Roof of a small camera drone, used outdoors in sun. Datum: the seam with the hull, z = 0; x = 0 on the centre line, y toward the tail. In mm.

- Hull flanks: outside at x ±26.7, 1.3 thick; tail bowed, at y 87.3 on the centre line. Screws rise at (±23.25; -3, 36, 77.5), z 0, and at (±31; -49.5, -23.5), z 3.5.
- A separate nose band closes the front under a rim through (0, -88.8), (±27, -82.6), (±39, -60), (±46, -29.5), then straight to (±26.7, -10).
- Release buttons, 28 x 5.2, slide 1.5 inward at y 57, z 8.1; their stems are 2.9 in diameter, and their 5 N springs seat at x ±10.5.
- Power button: 5 diameter, in the tail at z 5.2.
- The front arms fold back until their motor pods rest on the flanks' upper edges, near y 73.
- GPS board hangs at (±12.3, 72.5), z 8.7; compass at (-20.3, -77.3) and (-26.5, -72.1), z 9.5.
- Camera mount must stop at z 8.6, over (±23.6, -57) and (±18, -44).
- Warm air leaves at the tail.
- 50,000 a year.

The shell carries little load but locates many things, so I mould it in UV-stabilised ABS with a 1.2 mm wall, 1.0 mm where the flanks step in ahead of the buttons, and hang most seats from the roof. Bosses, forks and stops then all draw downward with the core. Only the two button windows and the tail openings need slides, three in all.

The flank bosses are about 4.2 mm wide at the seam and joined to the wall over their whole width, with pilots for 1.7 mm thread-forming screws driven from below. No screw shows on the roof. Small tabs reach 1.6 mm below the seam and locate the shell between the hull's flanks.

Each button gets a collar that deepens its window to about 2.3 mm, and a slotted fork that seats the spring and guides the button's stem. Without that length the wide button would tilt and jam.

Four pegs, about 2 mm thick, end at z 8.6 to stop the camera mount. Six slots in the tail let the air out. Inside corners are rounded 0.6 mm, the roots of most round bosses and pegs 0.4 mm. The roof has a shallow channel and sloping sides.

The model, in CadQuery:

```python
"""Top shell. Here the seam with the hull lies at z = 50.5: take that off for heights from the datum."""

import cadquery as cq
import math

WALL, FLANK_WALL, RIB = 1.2, 1.3, 1.0
DRAFT, PIN_DRAFT, SHUT_OFF = 1.0, 0.6, 3.2  # the last on the edges of openings, where the mould's halves shut on each other
CORNER_R, ROOT_R = 0.6, 0.4  # inside corners and the roots of ribs, and the roots of round bosses and pegs
PLAY = 0.1
BOSS = 4.2
PILOT = 1.35
ROOF_Z, ROOF_RISE = 65.3, 0.012
CREASE_X, CREASE_SLANT, FACET_FALL = 19.7, -0.012, 0.27
CHANNEL_HALF, CHANNEL_NOSE, CHANNEL_CORNER, CHANNEL_FLOOR, CHANNEL_SLOPE = 15.8, -62.5, 10, 62.5, 45
CHANNEL_FADE = (22, 54)
SEAM = 50.5
FLANK, NECK_Y, NECK_Z, TAIL_Y, TAIL_CORNER_Y, TAIL_CORNER, TAIL_BOW = 26.7, -10, 59, 87.8, 85.4, 7, 120
RIM = [(0, -88.8), (11, -88.2), (20.5, -86.3), (27, -82.6), (32, -76.8), (35.2, -70.5), (39, -60), (43, -45), (46, -29.5)]
COLUMN_X, COLUMN_YS = 23.25, (-3, 36, 77.5)  # shell screws
CHIN_SCREWS, CHIN_BOSS_TOP = [(31, -49.5), (31, -23.5)], 54
SHELL_TAB_YS = (17, 27)
FLANK_CREASE = (58.4, 0.2)  # height and depth of the line from the neck to the pad
EXHAUST_X, EXHAUST_ZS = (7, 17), (54, 56.5, 59)
PAD_Y = 57
PAD_Z = 58.6
PAD_SIZE = (28, 5.2)
COLLAR_X = 24.3
STEM_D = 2.9
PAD_SPRING_SEAT = 10.5
BUTTON_D = 5
BUTTON_Z = 55.7
GPS_Y = 72.5
GPS_Z = 58.2
GPS_SCREW_X = 12.3
COMPASS_AT, COMPASS_Z, COMPASS_TURN, COMPASS_SIZE, COMPASS_SCREW_X, COMPASS_PEG_X = (-23, -75), 59.2, -40, (13, 9, 0.8), 3.5, -4.5
DAMPER_HEIGHT = 5.2
WING_Z = SEAM + WALL + DAMPER_HEIGHT
MOUNT_STOPS = [(23.6, -57), (18, -44)]
MOUNT_LIFT = 1
AXES = {"x": (cq.Plane.named("YZ"), 1), "y": (cq.Plane.named("XZ"), -1), "z": (cq.Plane.named("XY"), 1)}


def slope(degrees):
    return math.tan(math.radians(degrees))


def span(u0, u1, v0, v1, r=0):
    """The corners of a rectangle between two pairs of limits."""
    return [(u0, v0, r), (u1, v0, r), (u1, v1, r), (u0, v1, r)]


def around(u, v, width, height, r=0):
    return span(u - width / 2, u + width / 2, v - height / 2, v + height / 2, r)


def symmetric(half):
    """An outline from its half on the plus side."""
    return [*half, *((-p[0], *p[1:]) for p in reversed(half) if p[0])]


def profile(corners, inset=0):
    """A wire from corners (u, v) or (u, v, radius), moved in by inset."""
    turning = sum(a[0] * b[1] - a[1] * b[0] for a, b in zip(corners, corners[1:] + corners[:1]))
    corners, marks = corners if turning > 0 else corners[::-1], []
    for before, here, after in zip(corners[-1:] + corners[:-1], corners, corners[1:] + corners[:1]):
        into, out = (cq.Vector(q[0] - p[0], q[1] - p[1], 0).normalized() for p, q in ((before, here), (here, after)))
        at = cq.Vector(here[0], here[1], 0) + cq.Vector(-into.y - out.y, into.x + out.x, 0) * (inset / (1 + into.dot(out)))
        if len(here) > 2 and here[2]:
            r = max(here[2] - inset * (1 if into.cross(out).z > 0 else -1), 0.15)
            reach = r * math.tan(into.getAngle(out) / 2)
            marks.append((at - into * reach, at + (out - into).normalized() * (math.hypot(r, reach) - r), at + out * reach))
        else:
            marks.append((at,))
    edges = []
    for here, after in zip(marks, marks[1:] + marks[:1]):
        if len(here) > 1:
            edges.append(cq.Edge.makeThreePointArc(*here))
        edges.append(cq.Edge.makeLine(here[-1], after[0]))
    return cq.Wire.assembleEdges(edges)


def flat_sided(lofted):
    """A loft whose flat sides are true planes."""
    def true_face(face):
        corners = [v.Center() for v in face.Vertices()]
        normal, middle = face.normalAt(), face.Center()
        if face.geomType() != "BSPLINE" or len(corners) != 4 or any(abs((c - middle).dot(normal)) >= 1e-7 for c in corners):
            return face
        return cq.Face.makeFromWires(cq.Wire.assembleEdges([cq.Edge.makeLine(e.startPoint(), e.endPoint()) for e in face.Edges()]))

    return cq.Solid.makeSolid(cq.Shell.makeShell([true_face(face) for face in lofted.Faces()]))


def prism(corners, start, end, draft=0, axis="z"):
    """A sketch at start, extruded to end; it narrows by the draft on its way."""
    plane, way = AXES[axis]
    low, high = (cq.Location(plane) * cq.Location((0, 0, way * at)) for at in (start, end))
    first = profile(corners).moved(low)
    if not draft:
        return cq.Solid.extrudeLinear(first, [], plane.zDir * (way * (end - start)))
    last = profile(corners, abs(end - start) * slope(draft)).moved(high)
    return flat_sided(cq.Solid.makeLoft([first, last], True))


def peg(u, v, start, end, d, draft=0, axis="z"):
    """A round feature of diameter d at start, which narrows by the draft toward end."""
    plane, way = AXES[axis]
    height = abs(end - start)
    base, direction = plane.toWorldCoords((u, v, way * start)), plane.zDir * (way * (end - start))
    if draft:
        return cq.Solid.makeCone(d / 2, d / 2 - height * slope(draft), height, base, direction)
    return cq.Solid.makeCylinder(d / 2, height, base, direction)


def sharp_edges(body):
    """The inside corners where two faces meet at 40 degrees or more."""
    part = body.solids().val()

    def sharp(edge):
        faces = edge.ancestors(part, "Face").Faces()
        if len(faces) != 2:
            return False
        middle = edge.positionAt(0.5)
        a, b = (face.normalAt(middle) for face in faces)
        return a.getAngle(b) >= math.radians(40) and part.isInside(middle + (a - b) * 0.01)

    return body.edges().filter(sharp)


def both(*features):
    """Features of the left side, with their mirror images."""
    first, *others = [f for feature in features for f in (feature, feature.mirror("YZ"))]
    return first.fuse(*others)


def roof_height(x, y):
    return ROOF_Z + ROOF_RISE * y - FACET_FALL * max(0, abs(x) - CREASE_X - CREASE_SLANT * y)


def under_roof(depth):
    """All that lies more than depth under the roof's three planes."""
    room = cq.Workplane("XY").box(140, 220, 50).translate((0, 0, 55))
    for side in (0, 1, -1):
        normal = (side * FACET_FALL, -ROOF_RISE - abs(side) * FACET_FALL * CREASE_SLANT, 1)
        facet = cq.Plane(origin=(side * CREASE_X, 0, ROOF_Z - depth), normal=normal)
        room = room.cut(cq.Workplane(facet).rect(400, 400).extrude(100))
    return room


def channel(depth):
    """The roof's channel, sunk by depth."""
    half, nose, (start, end), floor = CHANNEL_HALF + depth / 2, CHANNEL_NOSE - depth / 2, CHANNEL_FADE, CHANNEL_FLOOR - depth
    mouth = ROOF_Z + 1.2 - depth
    groove = (
        cq.Workplane("YZ")
        .spline([(start, floor), (end, mouth - 0.3)], tangents=[(1, 0), (1, 0.1)])
        .lineTo(end, 70)
        .lineTo(nose - 5, 70)
        .lineTo(nose - 5, floor)
        .close()
        .extrude(half + 5)
        .mirror("YZ", union=True)
        .intersect(prism(symmetric([(half, nose, CHANNEL_CORNER), (half, end + 15)]), mouth, floor - 0.5, CHANNEL_SLOPE))
    )
    if not depth:
        groove = (
            groove.faces()
            .filter(lambda face: face.normalAt().z < -0.9)
            .edges()
            .filter(lambda e: e.positionAt(0.5).y < start - 1 or abs(e.positionAt(0.5).x) > half - 4)
            .fillet(CORNER_R)
        )
    return groove


def body_plan(inset, front):
    """Flanks and tail from above; the tail's bow ends about 0.5 short of TAIL_Y."""
    return symmetric([(FLANK - inset, front), (FLANK - inset, TAIL_CORNER_Y - inset, TAIL_CORNER - inset), (0, TAIL_Y - inset, TAIL_BOW)])


def nose_wire(points, z):
    """The nose and shoulders from above: a curve through all points but the last two, then straight to the neck."""
    curve = points[:-2]
    curve = [(-x, y) for x, y in curve[:0:-1]] + curve
    back = [*points[-2:], *((-x, y) for x, y in points[:-3:-1])]
    steps = [math.hypot(b[0] - a[0], b[1] - a[1]) for a, b in zip(RIM, RIM[1:])]
    run = [sum(steps[:k]) for k in range(len(RIM))]
    return (
        cq.Workplane("XY", origin=(0, 0, z))
        .spline(curve, parameters=[-r for r in run[:0:-1]] + run)
        .polyline(back, includeCurrent=True)
        .close()
    )


def ahead_of_neck(gap=0):
    """All in front of the seam between the nose band and the top shell's flanks; the seam leans a little"""
    low, high = ((NECK_Y - gap + (NECK_Z - z) * slope(SHUT_OFF), z) for z in (40, 75))
    return prism([(-120, 40), low, high, (-120, 75)], -80, 80, axis="x")


def shell_room(inset=WALL):
    return (
        cq.Workplane(obj=prism(body_plan(inset, NECK_Y - 5), SEAM, 70, DRAFT))
        .union(ahead_of_neck())
        .intersect(under_roof(inset))
        .cut(channel(inset))
    )


def wall_boss(y, start, end, width=BOSS):
    """A screw boss that is joined to the flank over its whole width."""
    inner = COLUMN_X - width / 2
    return prism([(inner, y - width / 2, width / 2 - 0.3), (FLANK, y - width / 2), (FLANK, y + width / 2), (inner, y + width / 2, width / 2 - 0.3)], start, end, PIN_DRAFT)


def pad_window(start=COLLAR_X - 1, end=FLANK + 2):
    return prism(around(PAD_Y, PAD_Z, PAD_SIZE[0] + 0.5, PAD_SIZE[1] + 0.4, 0.7), start, end, axis="x")


def flank_crease():
    """Ahead of the pad the flank steps in a little."""
    z, depth = FLANK_CREASE
    x = FLANK - (z - SEAM) * slope(DRAFT)
    step = [(x + 0.3, z - 0.3), (x - depth, z + depth), (x - depth - 8 * slope(DRAFT), z + depth + 8), (x + 0.3, z + depth + 8)]
    return prism(step, NECK_Y + 1, PAD_Y - PAD_SIZE[0] / 2 + 1, axis="y")


def tail_openings(start=TAIL_Y - 4, end=TAIL_Y + 2):
    slots = [prism(span(*EXHAUST_X, z - 0.6, z + 0.6, 0.4), start, end, axis="y") for z in EXHAUST_ZS]
    return peg(0, BUTTON_Z, start, end, BUTTON_D + 0.4, axis="y").fuse(both(*slots))


def at_compass(x=0, y=0, z=0):
    return cq.Location((*COMPASS_AT, COMPASS_Z), (0, 0, 1), COMPASS_TURN) * cq.Location((x, y, z))


def make_top_shell():
    top = ROOF_Z + 2
    compass_screw, compass_peg = (at_compass(x).toTuple()[0][:2] for x in (COMPASS_SCREW_X, COMPASS_PEG_X))

    inside = (
        cq.Workplane(obj=both(*(wall_boss(y, top, SEAM, BOSS + 0.3) for y in COLUMN_YS)))
        .union(both(*(peg(x, y, top, CHIN_BOSS_TOP, BOSS + 0.2, PIN_DRAFT) for x, y in CHIN_SCREWS), peg(GPS_SCREW_X, GPS_Y, top, GPS_Z + 1, BOSS, PIN_DRAFT)))
        .union(peg(*compass_screw, top, COMPASS_Z + COMPASS_SIZE[2], BOSS, PIN_DRAFT))
        .union(peg(*compass_peg, top, COMPASS_Z + COMPASS_SIZE[2], 2.8, PIN_DRAFT))
        .union(peg(*compass_peg, COMPASS_Z + 1, COMPASS_Z - 0.3, 1.4))
    )
    # for each release button a fork that seats the spring and guides the stem, and a collar that deepens the window
    fork = prism(span(PAD_SPRING_SEAT - 1.6, PAD_SPRING_SEAT, PAD_Y - 3.2, PAD_Y + 3.2), top, PAD_Z - 2.2, PIN_DRAFT)
    slot = prism(around(PAD_SPRING_SEAT, PAD_Y, 5, STEM_D + 0.2), PAD_Z - 2.3, PAD_Z + STEM_D / 2 + PLAY, PIN_DRAFT)
    collar = prism(span(COLLAR_X - PLAY, FLANK, PAD_Y - PAD_SIZE[0] / 2 - 1.8, PAD_Y + PAD_SIZE[0] / 2 + 1.8), top, PAD_Z - 4.2, PIN_DRAFT)
    inside = inside.union(both(fork.cut(slot), collar))
    # stops over the camera mount, so that a push on the camera can't pull out the rubber dampers on which the mount stands
    inside = inside.union(both(*(peg(x, y, top, WING_Z + WALL + MOUNT_LIFT, 2.2, PIN_DRAFT) for x, y in MOUNT_STOPS)))
    inside = (
        inside.union(both(*(prism(span(FLANK - 2.9, FLANK, y - 0.8, y + 0.8), top, SEAM, PIN_DRAFT) for y in SHELL_TAB_YS)))
        .intersect(under_roof(WALL / 2))
        .cut(channel(WALL / 2))
        .intersect(prism(body_plan(WALL / 2, NECK_Y - 5), SEAM - 1, 70, DRAFT).fuse(ahead_of_neck(2)))
    )

    shell = (
        nose_wire([*RIM, (FLANK, NECK_Y), (FLANK - 2, NECK_Y + 2)], SEAM + 3)
        .extrude(top - SEAM)
        .cut(under_roof(WALL).cut(channel(WALL)))
        .union(prism(body_plan(0, NECK_Y - 3), SEAM, 70, DRAFT))
        .intersect(under_roof(0))
        .cut(channel(0))
        .cut(shell_room())
        .union(inside)
    )

    # the corners along roof and flanks are rounded, but not the seats of the nose band, the compass and the buttons' stems
    def rounded(edge):
        middle = edge.positionAt(0.5)
        return abs(middle.y - NECK_Y) > 1 and (middle.z > PAD_Z + 2 or edge.Length() > 5 or abs(middle.x) > COLLAR_X)

    shell = sharp_edges(shell).filter(lambda e: not e.IsClosed() and rounded(e)).fillet(CORNER_R)
    shell = sharp_edges(shell).filter(lambda e: e.IsClosed() and e.Length() > 5).fillet(ROOT_R)
    # tabs that locate the shell between the hull's flanks
    shell = shell.union(both(*(prism(span(FLANK - 2.7, FLANK - FLANK_WALL - PLAY, y - 0.6, y + 0.6), SEAM, SEAM - 1.6) for y in SHELL_TAB_YS)))
    shell = shell.cut(both(
        *(peg(COLUMN_X, y, SEAM, SEAM + 10, PILOT + 0.05, PIN_DRAFT) for y in COLUMN_YS),
        *(peg(x, y, CHIN_BOSS_TOP, roof_height(x, y) - WALL, PILOT) for x, y in CHIN_SCREWS),
    ))
    for x, y in ((GPS_SCREW_X, GPS_Y), (-GPS_SCREW_X, GPS_Y), compass_screw):
        shell = shell.cut(peg(x, y, COMPASS_Z - 0.1, roof_height(x, y) - RIB, PILOT))
    return shell.cut(both(pad_window(), flank_crease())).cut(tail_openings())


result = make_top_shell()
```
